The innermost winding of each transformer coil starts at the star point, and this conductor brings that start out from beneath the winding to a cable lug. From the core leg's middle, the former's front face is 29 mm forward, the winding is wound directly over the conductor and ends 52 mm up, and an insulating cheek begins 56 mm up. The lug's flat palm lies from 64 to 76.5 mm up; the joint can't be reached for retightening, is taped 0.5 mm thick and held against a cleat whose face is 69 mm forward. The conductor's axis is 10.5 mm left of the leg's, and the line conductor, at 220 V to it, is 10.5 mm right. It carries up to 66 A during two successive starts of up to 15 s, beside copper that may reach 170 °C. Yearly need: 3,600.

Whatever lies under the winding makes the coil bulge at the front, so the conductor is flat: copper strip 12 × 1 mm. At 66 / 12 = 5.5 A/mm² it warms by only about 5 K in 30 s, or 7 K where it is already at 170 °C. The width leaves 9 mm between its edge and that of a line conductor equally wide.

The strip lies against the former and reaches 25 mm in under the winding, which gives room to braze on the wire and lets the turns hold it down. Above the winding it bends forward. That run is centred 54.5 mm up, so 0.5 mm of tape fits on both faces below the cheek.

A second bend turns it up in front of the cleat, with 0.5 mm left behind it for tape. It ends 76.5 mm up, level with the lug's palm, so the braze has the palm's full 12.5 mm. There is no hole, because a bolted joint would need retightening. The strip is laser cut, bent twice and tinned. The tin is ground off both ends before wire and lug are brazed on, because it would foul the braze.

The part in CadQuery (millimetres):

```python
"""Star lead. Y and Z start at the core leg's middle, with the front at -Y; X starts at the strip's own axis, 10.5 left of the leg's."""

import cadquery as cq

HEAVY = 2  # sheet of the core clamp
STACK = 54
WINDING_H = 104
PACKER_T = 4
CHEEK_T = 1
COIL_H = WINDING_H + 2 * (PACKER_T + CHEEK_T)
FORMER_PLAY = 0.5
FORMER_T = 1.5
LEAD_W = 12
LEAD_T = 1
LEAD_LAP = 25
TAPING_T = 0.5
POST_H = 35
BOARD_T = 5
BOARD_Z = 69
BOARD_Y = STACK / 2 + HEAVY + POST_H  # the rear cleat's back, in front of the core's middle
JOINT_Y = BOARD_Y + BOARD_T + TAPING_T + LEAD_T  # the face of the line and star leads, which lie between two cleats
LUG_PALM = 7.5  # from the hole to where the palm rises to the barrel

# From under the coil and out beneath the cheek, to its lug between the cleats
y = -(STACK / 2 + FORMER_PLAY + FORMER_T)
z = COIL_H / 2 - CHEEK_T - LEAD_T
bottom = WINDING_H / 2 - LEAD_LAP
top = BOARD_Z + LUG_PALM

lead = (
    cq.Workplane("YZ")
    .polyline([
        (y, bottom),
        (y, z),
        (LEAD_T - JOINT_Y, z),
        (LEAD_T - JOINT_Y, top),
        (-JOINT_Y, top),
        (-JOINT_Y, z - LEAD_T),
        (y - LEAD_T, z - LEAD_T),
        (y - LEAD_T, bottom),
    ])
    .close()
    .extrude(LEAD_W / 2, both=True)
)

# Square bends of inside radius LEAD_T
for corner, radius in [
    ((0, y - LEAD_T, z - LEAD_T), LEAD_T),
    ((0, y, z), 2 * LEAD_T),
    ((0, LEAD_T - JOINT_Y, z), LEAD_T),
    ((0, -JOINT_Y, z - LEAD_T), 2 * LEAD_T),
]:
    lead = lead.edges("|X").edges(cq.selectors.NearestToPointSelector(corner)).fillet(radius)

result = lead
```
